Design the outward half of the cover for a standing display robot's right shin. The joints are clamped, so nothing moves, and the part bears only its own weight and half an ankle cover.

From the ankle axis in the leg's middle plane, in mm:

- The frame's outer face is 24 out at 63 up, and 33.5 out at 246 up.
- At those heights, 6 and 15 behind the axis, M4 threads wait in the inner half. They start 24 and 33.5 beyond the middle plane and are 6 deep. The frame has clear holes there.
- The inner half meets this one at the middle plane. Its edge is hollowed inside for 3, leaving 1.35. The seam lies 39 forward and 50 back at 54 up, and 47 and 72 at 234 up.
- An ankle barrel of radius 52 on the datum axis is glued in. Its ends are rounded: from 30 out the radius falls, to 45 at 46 out.
- A knee barrel of radius 68 sits 338 up and 10 back. Its radius falls from 41 out, to 63 at 55 out. It belongs to the thigh and must stay clear.

Dry indoor use; five a year.

The screws have to pull this half against the frame from outside, so it takes their heads. Two 14 mm posts run in to the frame, each with an 8 mm well and a 4.5 mm hole.

The seats lie 31 and 41.5 from the middle plane. Standard M4 × 60 and M4 × 80 screws then reach 5 mm into the threads, and 7 and 8 mm of post remain under the heads.

A tongue 2.5 mm long and 1.35 thick runs past the middle plane under the inner half's lip, with 0.3 of play, so the seam stays flush. The hollow is 3 deep, which leaves 0.5 before the tongue's end. A tongue of 3 would have no play there, and one that prints a little long would hold the seam open. The wall is 3 mm.

The lower rim follows the ankle barrel with 0.1 for glue. The upper rim is cut at radius 71, falling to 68 at the side, which leaves 3 mm or a little more round the knee barrel.

Printing in PA12 makes wells, posts and tongue in one piece without a tool, which suits five a year. The surface is filled and painted.

CAD program (CadQuery, mm):

```python
"""Shin shell outer.

x = 0 in the leg's middle plane; outward is -x and forward is -y. The ankle's axis lies at y = -8, z = 76.
"""

import math
import cadquery as cq

CLEAR = {2: 2.4, 2.5: 2.9, 3: 3.4, 4: 4.5, 5: 5.5, 6: 6.6}  # ISO 273 medium
LEG_T = 5
ANKLE = (-8, 76)
KNEE = (2, 414)
ANKLE_W = 19
KNEE_W = 23.5
CHEEK_W = KNEE_W + LEG_T
SHIN_POSTS = [(-2, 139, ANKLE_W + LEG_T, 60), (7, 322, CHEEK_W + LEG_T, 80)]  # shell screws: y, z, half width of the frame, length
WALL = 3
BOND = 0.1
POST_D = 14
LAP, LAP_PLAY, END_PLAY = 3, 0.3, 0.5  # at each seam the inner half of one wall laps under the outer half of the other; END_PLAY: before the tongue's end
SHIN_ROWS = [(86, 45, -46, 37, 2.3), (130, 47, -47, 42, 2.3), (230, 52, -51, 61, 2.4), (310, 55, -55, 64, 2.4), (404, 55, -57, 60, 2.4)]  # z, half width, front, back, fullness
KNEE_COVER = [(68, 54, 22), (40, 70, 60), (0, 73)]  # radius, half length, rounding
ANKLE_COVER = [(52, 43, 22), (26, 57, 50), (0, 58)]


def section(z, x0, x1, y0, y1, n):
    """A superellipse across Z."""
    x, half, mid, edges = (x0 + x1) / 2, (x1 - x0) / 2, (y0 + y1) / 2, []
    turns = [k * math.pi / 400 for k in range(401)]
    rise = [abs(math.sin(t)) ** (2 / n) if 0 < k < 400 else 0 for k, t in enumerate(turns)]
    for high in (y1 - mid, y0 - mid):
        fine = [
            cq.Vector(x + half * math.copysign(abs(math.cos(t)) ** (2 / n), math.cos(t)), mid + high * r, z)
            for t, r in zip(turns, rise)
        ]
        run = [0]
        for a, b in zip(fine, fine[1:]):
            run.append(run[-1] + (b - a).Length)
        points = [fine[0]]
        for k in range(1, 12):
            s = run[-1] * k / 12
            i = sum(r <= s for r in run) - 1
            points.append(fine[i] + (fine[i + 1] - fine[i]) * ((s - run[i]) / (run[i + 1] - run[i])))
        points.append(fine[-1])
        ways = [cq.Vector(0, math.copysign(run[-1] / 12, way * high), 0) for way in (1, -1)]
        edges.append(cq.Edge.makeSpline(points, tangents=ways, parameters=list(range(13)), scale=False))
    return cq.Wire.assembleEdges(edges)


def even(rows):
    """Rows at even steps, on curves that pass through the given ones and never overshoot them."""
    steps = [math.hypot(b[0] - a[0], max(abs(v - u) for u, v in zip(a[1:5], b[1:5]))) for a, b in zip(rows, rows[1:])]
    rates = [[(v - u) / h for u, v in zip(a, b)] for a, b, h in zip(rows, rows[1:], steps)]
    slopes = [
        rates[0],
        *([2 * p * q / (p + q) if p * q > 0 else 0 for p, q in zip(a, b)] for a, b in zip(rates, rates[1:])),
        rates[-1],
    ]
    out, count = [], min(max(round(sum(steps) / 12), 12), 40)
    for i in range(count):
        s, k = i * sum(steps) / (count - 1), 0
        while k < len(steps) - 1 and s > steps[k]:
            s, k = s - steps[k], k + 1
        t, h = s / steps[k], steps[k]
        out.append([
            (1 + 2 * t) * (1 - t) ** 2 * a + t * (1 - t) ** 2 * h * p + t * t * (3 - 2 * t) * b + t * t * (t - 1) * h * q
            for a, b, p, q in zip(rows[k], rows[k + 1], slopes[k], slopes[k + 1])
        ])
    return out


def shin_form(depth):
    """The shin's smooth body, so far under its skin. With depth, it runs past the open ends."""
    rows = [(z, -w, w, front, back, n) for z, w, front, back, n in SHIN_ROWS]
    if depth:
        near = [(rows[max(k - 1, 0)], rows[min(k + 1, len(rows) - 1)]) for k in range(len(rows))]
        rows = [
            (
                r[0],
                *(
                    r[i] + depth * math.hypot(1, (b[i] - a[i]) / (b[0] - a[0])) * (1 if i % 2 else -1)
                    for i in range(1, 5)
                ),
                r[5],
            )
            for r, (a, b) in zip(rows, near)
        ]
        rows[0] = (rows[0][0] - 1, *rows[0][1:])
        rows[-1] = (rows[-1][0] + 1, *rows[-1][1:])
    return cq.Workplane(obj=cq.Solid.makeLoft([section(*r) for r in even(rows)]))


def barrel(profile, centre, grow=0):
    """A joint cover's body about a lateral axis."""
    (r1, h1, bend1), (r2, h2, bend2), (_, h3) = profile
    half = [(h1 + grow, r1 + grow), (h2 + grow, r2 + grow), (h3 + grow, 0)]
    points = half + [(-h, r) for h, r in reversed(half)]
    sketch = (
        cq.Sketch()
        .polygon(points + points[:1])
        .vertices(">>Y[-2]")
        .fillet(bend2 + grow)
        .reset()
        .vertices(">Y")
        .fillet(bend1 + grow)
        .reset()
    )
    return cq.Workplane("XY", origin=(0, *centre)).placeSketch(sketch).revolve(360, (0, 0, 0), (1, 0, 0))


def screw_seat(w, length):
    """Where the head of a screw bears that passes through the frame and 5 into the insert beyond."""
    return w + 5 - length


# The room in the shell, less the posts that reach in from its side to the frame
room = shin_form(WALL)
for y, z, w, _ in SHIN_POSTS:
    room = room.cut(cq.Workplane("YZ", origin=(-w, y, z)).circle(POST_D / 2).extrude(-90))

shell = (
    shin_form(0)
    .cut(room)
    .cut(barrel(KNEE_COVER, KNEE, 3))
    .cut(barrel(ANKLE_COVER, ANKLE, BOND))
)

# Keep the outer side of the seam, and the inner half of the wall beyond it as a tongue
beyond = cq.Workplane("YZ", origin=(LAP - END_PLAY, 0, 245)).rect(400, 600).extrude(200)
skin = (
    cq.Workplane("YZ", origin=(0, 0, 245))
    .rect(400, 600)
    .extrude(LAP + 1)
    .cut(shin_form((WALL + LAP_PLAY) / 2))
)
half = shell.cut(beyond).cut(skin)

for y, z, w, length in SHIN_POSTS:
    seat = screw_seat(w, length)
    plane = cq.Workplane("YZ", origin=(seat, y, z))
    half = half.cut(plane.circle(CLEAR[4] / 2).extrude(LAP - seat))
    half = half.cut(plane.circle(8 / 2).extrude(-120 - seat))

result = half
```
